To find a robot's zero position, a service probe slides through a small cartridge and drops into a notch on the tool flange's rim. The cartridge needs a holder on the wrist housing.

Set the datum on the cartridge's centre line, which points straight at the last axis. The flange's rim turns at 125 mm radius. The housing offers a flat pad at 127 mm radius, with two M6 threads 65 and 83 mm from the datum, toward the elbow. Between pad and flange sits a reducer of 123 mm radius that must not be touched. The cartridge has an M10 thread, reaches 9 mm below its shoulder, and the shoulder is 19 mm across.

The probe is pressed by hand, say 50 N. The spot is exposed to splashes and the odd knock. Quantity: 300 a year.

A straight strap is enough, since pad and cartridge lie in one plane. It is laser-cut from S355 plate, drilled, tapped and painted with the arm.

The thickness is 10 mm. The cartridge reaches only 9 mm below its shoulder, so its tip stays inside the strap and can never scrape the turning flange, which passes 2 mm below. The strap also clears the reducer by 4 mm.

It is 20 mm wide, just covering the cartridge's shoulder, with round ends. Sideways stiffness decides how well the zero repeats: 50 N on the 65 mm overhang bends it 50 × 65³ / (3 × 210,000 × 6,667) = 0.003 mm.

The M10 thread goes right through. Two 6.6 mm holes take the M6 screws. They leave some play, so the axis must be set again if the holder has been removed. I accept that in exchange for a part without dowels.

CAD program (build123d, mm):

```python
"""A6 gauge holder."""

import math
from typing import NamedTuple
from build123d import *

HOME = Location()
CUT = Mode.SUBTRACT


class Drilling(NamedTuple):
    """Holes of one size. Each place lies where the tool enters, with -z into the metal; a spot face has its place on its floor."""
    kind: str
    places: list
    d: float
    depth: float
    through: bool = False
    pitch: float = 0
    beyond: float = 0


PITCH = {3: 0.5, 4: 0.7, 5: 0.8, 6: 1, 8: 1.25, 10: 1.5, 12: 1.75, 16: 2, 20: 2.5, 24: 3}
CORE = {3: 2.5, 4: 3.3, 5: 4.2, 6: 5, 8: 6.8, 10: 8.5, 12: 10.2, 16: 14, 20: 17.5, 24: 21}
CLEAR = {3: 3.4, 4: 4.5, 5: 5.5, 6: 6.6, 8: 9, 10: 11, 12: 13.5, 16: 17.5, 24: 26}
HOLDER_WIDTH = 20
HOLDER_THICK = 10
A6_HOLDER_SCREWS = (65, 83)


def broken(points):
    """An outline in which each corner with a third number has a chamfer of that size."""
    out = []
    for k, (a, b, *size) in enumerate(points):
        for other in (points[k - 1], points[(k + 1) % len(points)]) if size else ():
            share = size[0] / math.dist((a, b), other[:2])
            out.append((a + (other[0] - a) * share, b + (other[1] - b) * share))
        if not size:
            out.append((a, b))
    return out


def outline(points, plane=Plane.XY):
    with BuildSketch() as sketch:
        Polygon(*broken(points), align=None)
    face = sketch.sketch.face()
    return plane * (face if face.normal_at().Z > 0 else -face)


def half_section(points):
    """The half section (radius, z) of a turned piece."""
    return outline(points, Plane.XZ)


def band(inner, outer, low, high, edge=None):
    """Half section of a plain ring, from its diameters."""
    edge = (edge,) if edge else ()
    return [(inner / 2, low, *(edge if inner else ())), (outer / 2, low, *edge), (outer / 2, high, *edge), (inner / 2, high, *(edge if inner else ()))]


def round_body(points, at=HOME):
    return at * Solid.revolve(half_section(points), 360, Axis.Z)


def tapped(places, m, depth, through=False, pitch=0):
    return Drilling("tap", places, m, depth, through, pitch or PITCH[m])


def drilled(places, d, depth, through=True):
    return Drilling("drill", places, d, depth, through)


def pilot_hole(hole):
    """Diameter and full depth of the drill that goes in first."""
    if hole.kind == "tap":
        return CORE[hole.d] if hole.pitch == PITCH.get(hole.d) else hole.d - hole.pitch, hole.depth + 2.5 * hole.pitch
    return (hole.d - 0.25, hole.depth + hole.beyond) if hole.kind == "ream" else (hole.d, hole.depth)


def drill(*holes):
    """Takes holes out of the piece that is being built."""
    tools = []
    for hole in holes:
        core, deep = pilot_hole(hole)
        if hole.kind == "spot face":
            shape = band(0, hole.d, 0, hole.depth)
        elif hole.through:
            shape = band(0, hole.d, -hole.depth, 0)
        else:
            step = [(hole.d / 2, -hole.depth), (core / 2, -hole.depth)] if core < hole.d else []
            shape = list(dict.fromkeys([(0, 0), (hole.d / 2, 0), *step, (core / 2, -deep), (0, -deep - core / 2 / math.tan(math.radians(59)))]))
        tool = round_body(shape)
        tools += [place * tool for place in hole.places]
    add(tools, mode=CUT)


HOLDER_THREAD = tapped([Pos(0, 0, HOLDER_THICK)], 10, HOLDER_THICK, True)


def holder_holes(screws):
    return drilled([Pos(x, 0, HOLDER_THICK) for x in screws], CLEAR[6], HOLDER_THICK)


screws = A6_HOLDER_SCREWS

with BuildPart() as strap:
    with BuildSketch():
        with Locations((screws[1] / 2, 0)):
            SlotCenterToCenter(screws[1], HOLDER_WIDTH)
    extrude(amount=HOLDER_THICK)
    drill(HOLDER_THREAD, holder_holes(screws))

result = strap.part
```
